Neighbouring rollers in a crossed roller bearing would rub where they touch. One small piece between each two keeps them apart.

- Rollers: 38, 6.35 mm in diameter and 6.15 long, on an 85 mm circle. Each lies at 90 degrees to the last.
- From the spacer's centre, the two roller axes pass 3.4975 mm away on either side.
- The raceways form a square channel, 6.35 mm across its flats, that curves round the circle. The spacer must not rub on it.
- Play round the whole circle: 1 to 3 mm, so that the train runs freely but no spacer can topple.
- It only pushes and is pushed along, in lithium grease that must reach the rollers.
- It goes in by hand through a 9 mm hole, either face first.
- 114,000 a year.

At 114,000 a year this is an injection moulding, and PA6 slides well on greased steel. Each face has a saddle of the roller's own radius, one across the other, so the rollers hold the spacer upright.

The saddle bottoms lie 0.6 apart. A roller and a spacer then fill 6.95 of the 6.995 between axes, which leaves 38 x 0.045 = 1.7 mm of play in the train. A 1.8 mm hole through the middle passes grease; the thinnest plastic, at its edge, is 0.73.

The disc is 5.4 across, so it clears the curved channel, and 1.6 thick at its lands. Two flats, 4.2 apart, lie between the saddles. The gate sits on one of them, where its stub stays below the round rim and can't scrape a raceway. The mould parts across the middle, each half forming one saddle, so nothing is undercut.

The model, in build123d:

```python
"""Roller spacer. A disc with a saddle in each face, one across the other, a grease hole and two flats. Its axis z lies along the roller circle."""

from build123d import *

ROLLER_D = 6.35
SPACER_D, SPACER_WEB, SPACER_HOLE, SPACER_LAND = 5.4, 0.6, 1.8, 0.5
SPACER_AF = 4.2                 # across two flats between the saddles: the gate's stub stays under the rim, off the raceways
SADDLE_TURN = 45                # of each saddle from the flats

with BuildPart() as spacer:
    with BuildSketch():
        Circle(SPACER_D / 2)
        Rectangle(SPACER_AF, 2 * SPACER_D, mode=Mode.INTERSECT)
    extrude(amount=SPACER_WEB / 2 + SPACER_LAND, both=True)
    for way in (1, -1):
        with Locations(Pos(Z=way * (SPACER_WEB + ROLLER_D) / 2) * Rot(Z=way * SADDLE_TURN)):
            Cylinder(ROLLER_D / 2, 2 * SPACER_D, rotation=(0, 90, 0), mode=Mode.SUBTRACT)
    Hole(SPACER_HOLE / 2)

result = spacer.part
```
